This part is the chassis of a small four-wheel robot car, 0.74 kg loaded, used indoors; 3,000 a year. Datum: centre line, front axle, y rearward, in mm. Tyres of 65 diameter start 60 from the centre line, on axles at y 0 and 120. Each gear motor hangs from two upright brackets with stems 10 x 2.5, at x ±33.95 (dropped in from above) and ±55.25 (slid in from the side), y 20.5 and 99.5. The gear motors lie as little as 0.4 below this part, at x 35 to 54 on each side.

On top stand M3 posts for a controller at (-5.6, 0), (-4.4, 48.3), (46.4, 5.1) and (46.4, 33.1), and for a servo at (-15.2, -23.5) and (4.8, -23.5). A cell holder has M3 screws at (±18, 131.5), and a snap-in switch needs 19.2 x 13 at (0, 84). Motor leads pass near (±29, 60), a battery lead near (20, 102), and a three-core servo lead behind the nose. The servo lead, with a plug of 7.6 x 2.5, and a lead from the switch come back up near (-29, 60). Stay within y -70 to 160.

With 3.6 N on the wheels of each side, 73 mm out, the bending moment at the centre line is at most 265 N mm. There the 218 mm length loses 15 mm to the nose hole and 13 mm to the switch. In 2.5 mm sheet that leaves 198 mm³, so 1.3 MPa. MDF is ample, and laser cutting needs no tooling.

The deck is 113 mm wide between the wheels, 3.5 mm clear of each tyre. Wings ahead of the front tyres and tabs between the wheels add area.

The inner brackets get closed slots of 2.8 x 10.3 mm. The outer ones get notches open to the edge, with 0.4 mm chamfers to guide them in from the side. Motor leads pass through 12 mm holes, the servo lead down through a 15 mm one and up again through the 12 mm one at x -29, which its plug passes too.

Two controller posts stand over a gear motor that lies 0.5 mm or less below the deck, so a screw head can't stand proud there. All four of those holes are countersunk to 6.3 mm from below, after cutting.

The part in CadQuery (millimetres):

```python
"""Deck."""

import cadquery as cq

SHEET = 2.5  # all MDF parts
TAB_PLAY = 0.3
WHEELBASE = 120
M3_CLEAR = 3.2
BOX_T = 18.8
BOX_HOLE_X = -20.5
LEAD_IN = 0.4  # chamfers at the mouths of the edge notches
GEARBOX_X = 54  # outer faces
DECK_HALF = GEARBOX_X + SHEET
NOSE_Y, NOSE_CORNER = -64, (44, -57)
WING_START, WING_MID, WING_TIP = (53, -56.5), (65, -52), (76, -38)
TAIL_Y, TAIL_R = 154, 6
SIDE_TAB_L, SIDE_TAB_X = 28, 72
NOSE_HOLE_Y, NOSE_HOLE_D = -36.5, 15
NOSE_SLOT_X, NOSE_SLOT_Y, NOSE_SLOT = 10, -53.5, (6.5, 3.5)
WING_SLOT_X, WING_SLOT_Y, WING_SLOT, WING_HOLE_D = 29, -52.5, (13, 1.8), 3.2
WIRE_HOLE_X, WIRE_HOLE_Y, WIRE_HOLE_D = 29, 60, 12
LEAD_HOLE, LEAD_HOLE_D = (20, 102), 6
COUNTERSINK_D = 6.3  # M3 under the board posts, two of which stand over a gearbox
STEM_W = 10
BRACKET_XS = (GEARBOX_X - BOX_T - SHEET / 2, GEARBOX_X + SHEET / 2)
BRACKET_YS = (-BOX_HOLE_X, WHEELBASE + BOX_HOLE_X)
SERVO_L = 22.2
SERVO_NEAR = 5.9
SERVO_MID = SERVO_NEAR - SERVO_L / 2
SERVO_POST_Y, SERVO_POST_PITCH = -23.5, 20
SERVO_POSTS = [(SERVO_MID + side * SERVO_POST_PITCH / 2, SERVO_POST_Y) for side in (-1, 1)]
UNO_HOLES = [(13.97, 2.54), (15.24, 50.8), (66.04, 7.62), (66.04, 35.56)]
BOARD_X, BOARD_Y = -19.6, -2.5
BOARD_POSTS = [(BOARD_X + x, BOARD_Y + y) for x, y in UNO_HOLES]
HOLDER_Y = 131.5
HOLDER_HOLES = [(-18, 0), (18, 0)]
SWITCH_Y = 84
SWITCH_CUT = (19.2, 13)


def both_sides(points):
    return [(side * x, y) for x, y in points for side in (-1, 1)]


def mirrored(point):
    return (-point[0], point[1])


countersunk = True

tab_front, tab_back = (WHEELBASE - SIDE_TAB_L) / 2, (WHEELBASE + SIDE_TAB_L) / 2
side = [
    (DECK_HALF, WING_TIP[1]),
    (DECK_HALF, tab_front),
    (SIDE_TAB_X, tab_front),
    (SIDE_TAB_X, tab_back),
    (DECK_HALF, tab_back),
    (DECK_HALF, TAIL_Y),
]

deck = (
    cq.Workplane("XY")
    .moveTo(*mirrored(NOSE_CORNER))
    .threePointArc((0, NOSE_Y), NOSE_CORNER)
    .lineTo(*WING_START)
    .threePointArc(WING_MID, WING_TIP)
    .polyline(side + [mirrored(p) for p in reversed(side)], includeCurrent=True)
    .lineTo(*mirrored(WING_TIP))
    .threePointArc(mirrored(WING_MID), mirrored(WING_START))
    .close()
    .extrude(SHEET)
)
deck = (
    deck.edges("|Z")
    .filter(lambda e: WING_TIP[1] - 1 < e.Center().y < TAIL_Y - 1)
    .fillet(2.5)
)
deck = deck.edges("|Z").edges(">Y").fillet(TAIL_R)

# slots and edge notches for the brackets
deck = (
    deck.pushPoints(both_sides([(x, y) for x in BRACKET_XS for y in BRACKET_YS]))
    .rect(SHEET + TAB_PLAY, STEM_W + TAB_PLAY)
    .cutBlind(SHEET)
)
deck = (
    deck.edges("|Z")
    .filter(
        lambda e: abs(abs(e.Center().x) - DECK_HALF) < 0.01
        and any(abs(e.Center().y - y) < STEM_W for y in BRACKET_YS)
    )
    .chamfer(LEAD_IN)
)

deck = deck.pushPoints([(0, NOSE_HOLE_Y)]).circle(NOSE_HOLE_D / 2).cutBlind(SHEET)
# spare mounts
deck = deck.pushPoints(both_sides([(NOSE_SLOT_X, NOSE_SLOT_Y)])).slot2D(*NOSE_SLOT).cutBlind(SHEET)
deck = deck.pushPoints(both_sides([(WING_SLOT_X, WING_SLOT_Y)])).slot2D(*WING_SLOT).cutBlind(SHEET)
deck = deck.pushPoints(both_sides([(WING_SLOT_X, WING_SLOT_Y)])).circle(WING_HOLE_D / 2).cutBlind(SHEET)
deck = deck.pushPoints(both_sides([(WIRE_HOLE_X, WIRE_HOLE_Y)])).circle(WIRE_HOLE_D / 2).cutBlind(SHEET)
deck = deck.pushPoints([LEAD_HOLE]).circle(LEAD_HOLE_D / 2).cutBlind(SHEET)
deck = deck.pushPoints([(0, SWITCH_Y)]).rect(*SWITCH_CUT).cutBlind(SHEET)
deck = (
    deck.pushPoints(SERVO_POSTS + BOARD_POSTS + [(x, HOLDER_Y + y) for x, y in HOLDER_HOLES])
    .circle(M3_CLEAR / 2)
    .cutBlind(SHEET)
)

if countersunk:
    cone = cq.Solid.makeCone(COUNTERSINK_D / 2, M3_CLEAR / 2, (COUNTERSINK_D - M3_CLEAR) / 2)
    deck = deck.cut(
        cq.Workplane("XY").pushPoints(BOARD_POSTS).eachpoint(lambda loc: cone.moved(loc))
    )

result = deck
```
